Both ends of a carriage that runs in a U-shaped rail need a seal against dust and fine chips. Heights are over the rail's underside, x from its middle.

- Rail: walls at x = ±21, tops at 21 with 1.5 mm chamfers. The floor between them lies at 8, with a trough 18 mm wide down to 6. A raceway for 4 mm balls lies in each wall at x = ±20.3, height 16.5, with a slot 1.2 mm high at its root, out to x = ±23.4.
- A steel plate, 0.6 mm thick, carries the seal and stands 0.6 mm clear of the rail.
- Screw heads of 4.5 mm at x = ±17, height 23, and a grease fitting, up to 7.6 mm wide, at x = 11, height 27, must bear on the steel. Buffers of 4.5 mm pass at x = ±12.5, height 19, and a 12 mm screw with its own wiper at height 22.
- Sheet tongues, 0.5 by 2.5 mm, pass at x = ±20, height 25.5 to 28, and should not rattle.
- Stay below the load face at 33. Drag must be small. Mineral grease. 20,000 a year.

Grease settles the material: nitrile, here at 50 Shore A, so that it follows the rail softly. It is pressed and cured on the steel plate, which gives the thin rubber its shape and keeps it from shrinking.

The rubber is 0.9 mm thick. Its edge overlaps walls, wall tops and raceways by 0.2 mm, but only a land 0.3 mm wide does so in full. Outward of that it is bevelled at 45 degrees, so it bends easily and drags little. A small nib on each side closes the slot at the raceway's root. Under the seal's lower edge, at height 10.5, 2.5 mm stay open to the floor and 4.5 mm to the trough. Dust and chips that lie there can pass, so the floor must be swept before they heap up.

Holes of 5 and 8 mm let screw heads and grease fitting bear on steel, as rubber under a head would creep and loosen it. The screw's hole is 13 mm and doesn't touch. The tongues' slots are 2.3 mm high and so pinch the 2.5 mm tongues. A bead, 0.5 mm high, runs round the top edge.

The part in build123d (millimetres):

```python
"""End seal. Nitrile of 50 Shore A, moulded on the outer face of the seal plate, with a bead round its top; two nibs close the rail's wire reliefs.

x is across from the rail's middle, y the height over its underside, z outward from the plate's outer face.
"""

from build123d import *

SIDES = (-1, 1)
AXIS_Z = 22
RAIL_H = 21
LIP_CHAMFER = 1.5
CHANNEL_W = 42
GUIDE_BALL, ROW_X, ROW_Z = 4, 20.3, 16.5
VEE, VEE_R = 1.88, 0.5  # from the ball's centre to the flats that relieve root and lips, and leave a land on each flank
RELIEF_W, RELIEF_X = 1.2, 23.4  # room for the retaining wire
CAP_HOLES = [(s * 17, 23) for s in SIDES]
GREASE_X = 11
GREASE_Z = 27
BUFFER_D = 4.5
BUFFERS = [(s * 12.5, 19) for s in SIDES]
RUBBER_T = 0.9
SEAL_W, SEAL_BOTTOM, SEAL_TOP, SEAL_CORNER, SEAL_BORE = 43, 10.5, 31.8, 1, 13
BEAD_W, BEAD_H = 0.8, 0.5
EAR_X, EAR_Z = 26.5, 24.5
LIP_PRESS, LIP_T, LIP_ANGLE = 0.2, 0.3, 45  # the bevelled lip only wipes, and takes little of the motor's torque
PLATE_GAP = 0.6
HEAD_ROOM_D, PORT_ROOM_D = 5, 8  # screw heads, nipple and plug bear on the steel plate
HOLE_PLAY = 0.2
SHIELD_T = 0.5
SHIELD_X = 19.75
TONGUE_Z = 25.5
TONGUE_W = 2.5
TONGUE_GRIP, TONGUE_ROOM = 0.2, 1.3  # the rubber pinches each tongue's edges


def both_sides(half):
    """A closed outline from its half on +x."""
    return [*half, *[(-x, *rest) for x, *rest in reversed(half)]]


def row_vees(inset=0):
    """A square on its corner round each row of guide balls: half of it relieves the rail's raceway, half the carriage's."""
    with BuildSketch() as vees:
        with Locations(*[(s * ROW_X, ROW_Z) for s in SIDES]):
            RectangleRounded(2 * (VEE - inset), 2 * (VEE - inset), VEE_R, rotation=45)
    return vees.sketch


def seal_corners(gap, rim):
    """The half on +x: it follows the rail's wall and lip at this gap; the free edges stand back by rim."""
    wall, lip = CHANNEL_W / 2 - gap, RAIL_H + gap
    ear_x, ear_z, side, top = EAR_X - rim, EAR_Z - rim, SEAL_W / 2 - rim, SEAL_TOP - rim
    return [(wall, SEAL_BOTTOM + rim), (wall, lip - LIP_CHAMFER), (wall + LIP_CHAMFER, lip), (ear_x, lip), (ear_x, ear_z),
            (side, ear_z), (side, top - SEAL_CORNER), (side - SEAL_CORNER, top)]


def seal_outline(gap, rim):
    """With a lip in each raceway."""
    with BuildSketch() as outline:
        Polygon(*both_sides(seal_corners(gap, rim)), align=None)
        with Locations(*[(s * ROW_X, ROW_Z) for s in SIDES]):
            Circle(GUIDE_BALL / 2 - gap)
        add(row_vees(gap))
    return outline.sketch


def seal_hole_sizes(screw_d, port_d):
    return ([(0, AXIS_Z)], SEAL_BORE), (CAP_HOLES, screw_d), (BUFFERS, BUFFER_D + HOLE_PLAY), ([(GREASE_X, GREASE_Z)], port_d)


def seal_holes(screw_d, port_d):
    with BuildSketch() as holes:
        for spots, d in seal_hole_sizes(screw_d, port_d):
            with Locations(*spots):
                Circle(d / 2)
    return holes.sketch


def tongue_spots():
    return [(s * (SHIELD_X + SHIELD_T / 2), TONGUE_Z + TONGUE_W / 2) for s in SIDES]


with BuildPart() as part:
    with BuildSketch():
        add(seal_outline(-LIP_PRESS, 0))
        with Locations((0, ROW_Z)):
            Rectangle(2 * RELIEF_X + LIP_PRESS, RELIEF_W + LIP_PRESS)
    extrude(amount=LIP_T)
    extrude(part.faces().sort_by(Axis.Z)[-1], amount=RUBBER_T - LIP_T, taper=LIP_ANGLE)
    extrude(seal_outline(PLATE_GAP, 0), amount=RUBBER_T)
    with BuildSketch(Plane.XY.offset(RUBBER_T)):
        add(seal_outline(0, 0))
        add(seal_outline(0, BEAD_W), mode=Mode.SUBTRACT)
        split(bisect_by=Plane((0, EAR_Z - BEAD_W, 0), z_dir=(0, 1, 0)))
    extrude(amount=BEAD_H, dir=(0, 0, 1))
    with BuildSketch():
        add(seal_holes(HEAD_ROOM_D, PORT_ROOM_D))
        with Locations(*tongue_spots()):
            Rectangle(TONGUE_ROOM, TONGUE_W - TONGUE_GRIP)
    extrude(amount=RUBBER_T, mode=Mode.SUBTRACT)

result = part.part
```
